- Job: an upright in each corner of a welded aluminium hull. End panels screw to it, and it passes their loads into the side wall.
- Heights are counted from the underside of the hull's floor.
- The floor sheet is 3 mm thick and folds up at the rear with a 3 mm inside radius.
- The deck's underside must rest at 173 mm. The side wall ends 2 mm lower, to leave room for a foam seal.
- All panel screws are M6, with axes 10 mm in from the side wall's inner face.
- Rear screws: 36, 58, 128 and 160 mm. Front screws: 36, 98 and 160 mm.
- A bracket on the two lowest rear screws pulls each post with up to 1.25 kN.
- 160 a year; the shop wants one part for all four corners.

One part for four corners means that it must work from either end of the hull and on either side. A square bar does that: 20 × 20 mm aluminium 6061-T6, sawn to 167 mm. Half its width is 10 mm, so the screws fall on its centre line when it lies against the side wall.

It starts at 6 mm, just above the floor's fold, and ends at 173 mm. There it acts as the deck's stop, so the foam is squeezed to 2 mm and no further.

Front and rear need five different heights between them: 36, 58, 98, 128 and 160 mm. All five are tapped M6 right through, so no post is handed. The 20 mm of thread suits the 1.25 kN pull in aluminium.

The post is welded to the side wall, which takes the load, and is powder-coated with the hull.

CAD program (OpenSCAD, mm):

```openscad
// Corner post. It stands at its height in the whole product: z = 280 is the underside of the hull's floor.

$fn = 96;

HULL_TOP = 453;
HULL_FLOOR = 280;
PAN_T = 3;
LEDGE = 20;
SWITCH_PANEL_SCREWS_Z = [408, 440];
BAR_Z = 378;
BAR_BRACKET_SCREWS_Z = [316, 338];
eps = 0.2;

CORNER_POST_FROM = HULL_FLOOR + 2 * PAN_T;

// M6 threads, right through the post
module corner_post_holes() {
    for (z = concat(BAR_BRACKET_SCREWS_Z, [BAR_Z], SWITCH_PANEL_SCREWS_Z))
        translate([0, 0, z])
            rotate([0, 90, 0])
                cylinder(d = 6, h = LEDGE + 2 * eps, center = true);
}

// takes the end panels, and leads the rear bracket's pull into the hull's side
module corner_post() {
    difference() {
        translate([-LEDGE / 2, -LEDGE / 2, CORNER_POST_FROM])
            cube([LEDGE, LEDGE, HULL_TOP - CORNER_POST_FROM]);
        corner_post_holes();
    }
}

corner_post();
```
